A rover's wheel turns on this part, which is driven from inside. Distances are inward from the wheel's seating face.

- Wheel and its clamp plate: 6 mm together, centred on a 10 mm pilot; three M2.5 screws on an 18 mm circle reach 4 mm past the face.
- Fixed cap: from 4.5 mm, bore 14.6 mm; its screw heads leave 25 mm free; a felt seal rubs on a 14 mm diameter from 5.5 to 7.5 mm.
- Bearings, 12 mm bore: 8.7 to 13.7 mm and 28.7 to 33.7 mm, loose spacer between. A 12 × 1 mm circlip holds them.
- Drive: a steel hexagon, 7 mm across flats, from 28 to 37 mm; up to 1.5 N m. It must not carry bending. Room ends at 36.5 mm.
- A hard landing puts 600 N on the wheel, 3 mm outside the face.
- Dust must not pass through the middle.
- Twelve a year.

The landing bends the shaft most at the outer bearing: 600 N × 14.2 mm = 8.5 N m. With a 12 mm outside and a 7 mm bore, that gives 57 MPa, which aluminium 7075-T6 carries easily at a third of steel's weight.

Both bearing seats, the clip groove and the bore are turned in one chucking. A 14 mm shoulder stops the outer bearing and is also the seal's track. The flange is 24 mm across and 4 mm thick, so the wheel screws use its whole depth.

The hexagon is broached last, 10 mm deep and 7.15 mm across flats. Its play lets the hub float on the drive, which then carries torque only. The round bore runs on beyond it, so the broach's chips have room. A 4 mm hole enters the pilot from outside, but 3 mm of solid metal between the two bores keeps dust out.

CAD program (FreeCAD, mm):

```python
"""Hub shaft. z points outward, toward the wheel, whose seating face is at z = 10.5 (HUB_FACE)."""

import math
import FreeCAD as App
import Part
from FreeCAD import Vector

POINT = 0.3  # a drill's point, in diameters
NAVE_T = 4
WHEEL_PCD, PILOT_D, CLAMP_T = 18, 10, 2
HUB_FACE, HUB_D, HUB_T, HUB_BORE, HUB_HOLLOW, HOLLOW_END = 10.5, 24, 4, 4, 6, 5
BEARING_BORE = 12
BEARING_W = 5
BEARING_GAP = 15
SHOULDER_D = 14
FLANGE_T = 4
SPIGOT_L = 1
WAVE_H = 1.2
CIRCLIP_GROOVE = 11.5
GROOVE_W = 1.1
GROOVE_EDGE = 1
SEAT_END = FLANGE_T - SPIGOT_L - WAVE_H
INNER_BEARING = SEAT_END - 2 * BEARING_W - BEARING_GAP
SHAFT_END = INNER_BEARING - GROOVE_W - GROOVE_EDGE
HEX = 7
HEX_PLAY = 0.15
HEX_DEEP = 10
HEX_MOUTH = 8.4
LEAD_IN = 0.3


def polar(radius, angle, z=0):
    return Vector(radius * math.cos(math.radians(angle)), radius * math.sin(math.radians(angle)), z)


def ring_of(diameter, count, start=0, z=0):
    return [polar(diameter / 2, start + 360 * k / count, z) for k in range(count)]


WHEEL_HOLES = ring_of(WHEEL_PCD, 3, 90, HUB_FACE)


def turned(outline):
    """A solid of revolution about z from (diameter, z) corners."""
    points = [Vector(d / 2, 0, z) for d, z in outline]
    face = Part.Face(Part.makePolygon(points + points[:1]))
    return face.revolve(Vector(0, 0, 0), Vector(0, 0, 1), 360)


PILOT_END = HUB_FACE + NAVE_T + CLAMP_T + 1

c, under, hollow, groove = LEAD_IN, HUB_FACE - HUB_T, PILOT_END - HUB_HOLLOW, INNER_BEARING - GROOVE_W
hub = turned([(0, HOLLOW_END + POINT * HEX), (HEX, HOLLOW_END), (HEX, SHAFT_END + (HEX_MOUTH - HEX) / 2), (HEX_MOUTH, SHAFT_END),
              (BEARING_BORE - 2 * c, SHAFT_END), (BEARING_BORE, SHAFT_END + c), (BEARING_BORE, groove), (CIRCLIP_GROOVE, groove),
              (CIRCLIP_GROOVE, INNER_BEARING), (BEARING_BORE, INNER_BEARING), (BEARING_BORE, SEAT_END),  # 12 k5
              (SHOULDER_D - 2 * c, SEAT_END), (SHOULDER_D, SEAT_END + c), (SHOULDER_D, under), (HUB_D - 2 * c, under), (HUB_D, under + c), (HUB_D, HUB_FACE),
              (PILOT_D, HUB_FACE), (PILOT_D, PILOT_END - c), (PILOT_D - 2 * c, PILOT_END), (HUB_BORE, PILOT_END), (HUB_BORE, hollow), (0, hollow - POINT * HUB_BORE)])

corners = ring_of((HEX + HEX_PLAY) / math.cos(math.radians(30)), 6, z=SHAFT_END)
socket = Part.Face(Part.makePolygon(corners + corners[:1])).extrude(Vector(0, 0, HEX_DEEP))
hub = hub.cut(socket)

for p in WHEEL_HOLES:
    hub = hub.cut(Part.makeCylinder(2.5 / 2, HUB_T, p, Vector(0, 0, -1)))

result = hub.removeSplitter()
Part.show(result)
```
